Housing, air cylinder and jaw guide of a robot's three-jaw gripper (600 a year, 6.9 bar through two #10-32 fittings, two million cycles yearly). From the mounting face upward, it meets a cover at 6.35 mm with a 57.85 mm spigot, six M4 screws every 60° from 0°, a 3 mm pin at 285° and three #10 mounting screws at 90°, 210° and 330°, driven from above, all on a 73 mm circle; a piston sealing at 57 mm stops at 27.69 mm, its 22 mm stem carrying three 9.8 mm arms down to 43.5 mm. Hardened jaws at 30°, 150° and 270° slide on feet 17.8 mm wide from 49.3 to 53.3 mm, with 9.97 mm necks, below a 36 mm ring, 2.5 mm thick, flush at 64.3 mm, on M2.5 screws 14 mm out, midway between jaws; each jaw takes 491 N outward at 125 mm height. Accessories take twelve #4-40 UNC screws in the top face, four about each of three points 45 mm out at 90°, 210° and 330°, on a 17.5 mm radius, 11.5° and 45° to either side of the line to the centre; brackets sit in the side wall below each jaw, in seats 9.5 mm wide and 1 mm deep.

Cylinder and guides are one piece, so no joint lies between the piston's axis and the jaws. Each jaw puts 491 N × 74 mm = 36 N·m into its slot, millions of times, on a robot arm that pays for mass. That calls for 7075-T6, turned and milled from bar.

- The T-slots are 18 × 4 mm with 10 mm necks. Their ledge roots, which carry the moment, are rounded 0.8 mm.
- Hard anodising gives the jaws and seals a surface to run on. Bores are honed and slots lapped after the coat.
- The cylinder opens to 58 mm at its mouth, where the lower port enters, so the piston seal passes that hole without touching. A groove under the roof gives the hone its run-out and takes the upper port's air.
- The stem's bore is 22.03 mm, with a seal groove just below the arms' slots.
- Three scallops, down to 35.5 mm, let the mounting screws in from above.

The model, in build123d:

```python
"""Body. Cylinder and jaw guide in one; z = 0 is the mounting face."""

from math import cos, radians, sin, tan
from build123d import *

JAW_ANGLES = (270, 30, 150)
SCALLOP_ANGLES = tuple((a + 60) % 360 for a in JAW_ANGLES)
LEAD = 0.5  # lead-in chamfer
EDGE = 0.3  # small chamfer
SEAL_LEAD, SEAL_LEAD_R = 1.1, 0.4  # length and depth of the 20 degree lead-in that a seal passes
DRILL_POINT = 140
JAW_STROKE = 3.175
RAMP_ANGLE = 30.5  # from the centreline
RAMP_PLAY = 0.05  # of each rib between the ground flanks of its jaw
BACKLASH = RAMP_PLAY / cos(radians(RAMP_ANGLE))  # along the jaw; the piston takes it up at each reversal
PISTON_STROKE = round((JAW_STROKE + BACKLASH) / tan(radians(RAMP_ANGLE)), 2)
BIG_GROOVE_W = 2.65
BIG_GROOVE_DEPTH = 1.75
BODY_D, TOP_Z = 85.7, 64.3
COVER_T = 6.35
TAPER_H, TAPER_ANGLE, RIM_FILLET = 7.6, 15, 0.6
SEAM = 0.2  # both edges of the joint between body and base cover are broken
SCALLOP_D, SCALLOP_R, SCALLOP_Z = 28.6, 45, 35.5
NECK_W, FOOT_W, FOOT_H, SLOT_Z = 10, 18, 4, 49.3
LEDGE_CHAMFER = 0.8  # clears the root radius of the jaw
LEDGE_FILLET = 0.8  # in the roots of the ledges, which carry the fingers' moment at every grip
RECESS_W, RECESS_DEPTH = 9.5, 1  # bracket seat below each jaw
RECESS_CORNER = 1.3  # the cutter's radius stays in its lower corners
BOLT_R, MOUNT_D = 36.5, 5.1  # three #10 screws on a 73 mm circle
ACCESSORY_D = 2.845
ACCESSORY_DRILL = 2.3
ACCESSORY_THREAD, ACCESSORY_DEPTH = 5, 7
ACCESSORY_ARC, ACCESSORY_ANGLES = 17.5, (-45, -11.5, 11.5, 45)  # about the centre of each scallop
UNF10_D = 4.826
UNF10_DRILL = 4.1
SPOTFACE_D, SPOTFACE_DEPTH = 11.1, 1.3
PORT_THREAD, PORT_DEPTH = 6, 8.5
PORTS = {"open": (225, 12.7, -1), "close": (255, 25, 1)}  # angle, height, offset of the air drilling
BORE_D = 57
MOUTH_D, MOUTH_Z = 58, 12.7  # the piston seal passes the lower port here without touching
RUN_OUT_W = 2  # groove under the roof, for the hone and the upper port's air
AIR_D = 2
STEM_D, STEM_PLAY = 22, 0.03
STEM_SEAL_Z = 39.5  # at the top of the stem's guide, so that the fit lies on the side of the clean air
POCKET_Z, POCKET_R = 42.8, 19  # room for the wedge's arms: floor, and centre of its round end
ARM_LEAD_R = 15  # end of the chamfers that lead the wedge's arms into the slots
RING_D, RING_T, RING_PLAY = 36, 2.5, 0.15
RING_SCREW_R = 14
RING_SCREW_D = 2.5
RING_SCREW_DRILL = 2.05
RING_SCREW_THREAD, RING_SCREW_DEPTH = 6.5, 7.9
STOP_Z = 12.5
COVER_SCREW_ANGLES = tuple(range(0, 360, 60))
COVER_SCREW_D = 4
COVER_SCREW_DRILL = 3.3
COVER_SCREW_THREAD, COVER_SCREW_DEPTH = 9.5, 11.6
CLOCK_D = 3
CLOCK_ANGLE = 285
CLOCK_PRESS = 0.02
CLOCK_SEAT = 6
CLOCK_DRILL = 2.8
PISTON_H = 9.7
ROOF_Z = STOP_Z + PISTON_H + PISTON_STROKE
DOWEL_SUMP = 1
TOP_R = BODY_D / 2 - TAPER_H * tan(radians(TAPER_ANGLE))
RING_Z = TOP_Z - RING_T
STEM_BORE_D = STEM_D + STEM_PLAY
ON_AXIS = (Align.CENTER, Align.CENTER, Align.MIN)
HANGING = (Align.CENTER, Align.CENTER, Align.MAX)
UPRIGHT = (Align.CENTER, Align.MIN)
FROM_BELOW = Rot(180, 0, 0)


def polar(radius, angle):
    return radius * cos(radians(angle)), radius * sin(radians(angle))


def around(radius, angles, z=0):
    """Places on a circle, each with its x pointing outward."""
    return [Rot(0, 0, a) * Pos(radius, 0, z) for a in angles]


def accessory_spots(angle):
    """The four accessory holes round the scallop at this angle."""
    cx, cy = polar(SCALLOP_R, angle)
    return [(cx - x, cy - y) for x, y in (polar(ACCESSORY_ARC, angle + a) for a in ACCESSORY_ANGLES)]


def wall_plane(angle, z, depth=0):
    """A plane on the body's side wall, facing outward, with its y up."""
    return Plane((*polar(BODY_D / 2 - depth, angle), z), x_dir=(*polar(1, angle + 90), 0), z_dir=(*polar(1, angle), 0))


def groove(wall_d, floor_d, middle, width):
    """The corners (radius, z) of a groove, from below upward."""
    low, high = middle - width / 2, middle + width / 2
    return [(wall_d / 2, low), (floor_d / 2, low), (floor_d / 2, high), (wall_d / 2, high)]


def drilled(d, depth, mouth_d=0, mouth_depth=0):
    """A blind hole down from z = 0 with its drill point; its first part is tapped or reamed to mouth_d."""
    point = d / 2 / tan(radians(DRILL_POINT / 2))
    mouth = [(mouth_d / 2, 0), (mouth_d / 2, -mouth_depth), (d / 2, -mouth_depth)] if mouth_d else [(d / 2, 0)]
    with BuildPart(mode=Mode.PRIVATE) as hole:
        with BuildSketch(Plane.XZ):
            Polygon((0, 0), *mouth, (d / 2, -depth), (0, -depth - point), align=None)
        revolve(axis=Axis.Z)
    return hole.part


rim, bore, mouth, stem, seat = BODY_D / 2, BORE_D / 2, MOUTH_D / 2, STEM_BORE_D / 2, (RING_D + RING_PLAY) / 2
accessory_hole = drilled(ACCESSORY_DRILL, ACCESSORY_DEPTH, ACCESSORY_D, ACCESSORY_THREAD)
ring_screw_hole = drilled(RING_SCREW_DRILL, RING_SCREW_DEPTH, RING_SCREW_D, RING_SCREW_THREAD)
cover_screw_hole = drilled(COVER_SCREW_DRILL, COVER_SCREW_DEPTH, COVER_SCREW_D, COVER_SCREW_THREAD)
clock_hole = drilled(CLOCK_DRILL, CLOCK_SEAT + DOWEL_SUMP, CLOCK_D - CLOCK_PRESS, CLOCK_SEAT)
with BuildPart(mode=Mode.PRIVATE) as arm_lead:
    with BuildSketch():
        RectangleRounded(ARM_LEAD_R, NECK_W + 2 * LEAD, LEAD + EDGE)
    extrude(amount=-LEAD - EDGE / 2, taper=45)
with BuildPart() as body:
    # Turned shape: cylinder with its wide mouth and run-out, stem bore with its seal groove, seat of the shield ring
    with BuildSketch(Plane.XZ) as outline:
        Polygon(
            (mouth + SEAL_LEAD_R, COVER_T), (rim - SEAM, COVER_T), (rim, COVER_T + SEAM), (rim, TOP_Z - TAPER_H),
            (TOP_R, TOP_Z), (seat, TOP_Z), (seat, RING_Z),
            (stem + EDGE, RING_Z), (stem, RING_Z - EDGE),
            *groove(STEM_BORE_D, STEM_D + 2 * BIG_GROOVE_DEPTH, STEM_SEAL_Z, BIG_GROOVE_W)[::-1],
            (stem, ROOF_Z + LEAD), (stem + LEAD, ROOF_Z), (mouth, ROOF_Z), (mouth, ROOF_Z - RUN_OUT_W), (bore, ROOF_Z - RUN_OUT_W),
            (bore, MOUTH_Z + SEAL_LEAD), (mouth, MOUTH_Z), (mouth, COVER_T + SEAL_LEAD), align=None)
        fillet(outline.vertices().group_by(Axis.Y)[-1].sort_by(Axis.X)[-1], RIM_FILLET)
    revolve(axis=Axis.Z)
    # Scallops over the mounting screws
    with BuildSketch(Plane.XY.offset(SCALLOP_Z)):
        with Locations(*around(SCALLOP_R, SCALLOP_ANGLES)):
            Circle(SCALLOP_D / 2)
    extrude(amount=TOP_Z, mode=Mode.SUBTRACT)
    # T-slots
    with BuildSketch(*[wall_plane(a, SLOT_Z) for a in JAW_ANGLES]) as slot:
        Rectangle(FOOT_W, FOOT_H, align=UPRIGHT)
        Rectangle(NECK_W, TOP_Z, align=UPRIGHT)
        chamfer(slot.vertices().group_by(Axis.Y)[1].sort_by(Axis.X)[1:3], LEDGE_CHAMFER)
        fillet(slot.vertices().group_by(Axis.Y)[1].sort_by(Axis.X)[::3], LEDGE_FILLET)
    extrude(amount=-rim, mode=Mode.SUBTRACT)
    # Pockets for the wedge's arms, and their lead-ins
    with BuildSketch(Plane.XY.offset(POCKET_Z)):
        with Locations(*around(POCKET_R / 2, JAW_ANGLES)):
            SlotCenterToCenter(POCKET_R, NECK_W)
    extrude(amount=SLOT_Z - POCKET_Z, mode=Mode.SUBTRACT)
    with Locations(*around(ARM_LEAD_R / 2, JAW_ANGLES, RING_Z)):
        add(arm_lead.part, mode=Mode.SUBTRACT)
    # Bracket seats
    seat_h = SLOT_Z + FOOT_H / 2 - SCALLOP_Z
    with BuildSketch(*[wall_plane(a, SCALLOP_Z + seat_h / 2, RECESS_DEPTH) for a in JAW_ANGLES]):
        RectangleRounded(RECESS_W, seat_h, RECESS_CORNER)
    extrude(amount=2 * RECESS_DEPTH, mode=Mode.SUBTRACT)
    # Air ports; the drillings lie off centre and open into the mouth and the run-out, beyond the piston seal's track
    for angle, z, offset in PORTS.values():
        with Locations(wall_plane(angle, z, SPOTFACE_DEPTH)):
            Cylinder(SPOTFACE_D / 2, 2 * SPOTFACE_DEPTH, align=ON_AXIS, mode=Mode.SUBTRACT)
            Cylinder(UNF10_D / 2, PORT_THREAD, align=HANGING, mode=Mode.SUBTRACT)
            Cylinder(UNF10_DRILL / 2, PORT_DEPTH, align=HANGING, mode=Mode.SUBTRACT)
            with Locations((0, offset)):
                Cylinder(AIR_D / 2, rim - bore, align=HANGING, mode=Mode.SUBTRACT)
    # Holes from above
    with Locations(*around(BOLT_R, SCALLOP_ANGLES)):
        Cylinder(MOUNT_D / 2, TOP_Z, align=ON_AXIS, mode=Mode.SUBTRACT)
    with Locations(*[(x, y, TOP_Z) for a in SCALLOP_ANGLES for x, y in accessory_spots(a)]):
        add(accessory_hole, mode=Mode.SUBTRACT)
    with Locations(*around(RING_SCREW_R, SCALLOP_ANGLES, RING_Z)):
        add(ring_screw_hole, mode=Mode.SUBTRACT)
    # Holes for the base cover
    with Locations(*[place * FROM_BELOW for place in around(BOLT_R, COVER_SCREW_ANGLES, COVER_T)]):
        add(cover_screw_hole, mode=Mode.SUBTRACT)
    with Locations(around(BOLT_R, [CLOCK_ANGLE], COVER_T)[0] * FROM_BELOW):
        add(clock_hole, mode=Mode.SUBTRACT)

result = body.part
```
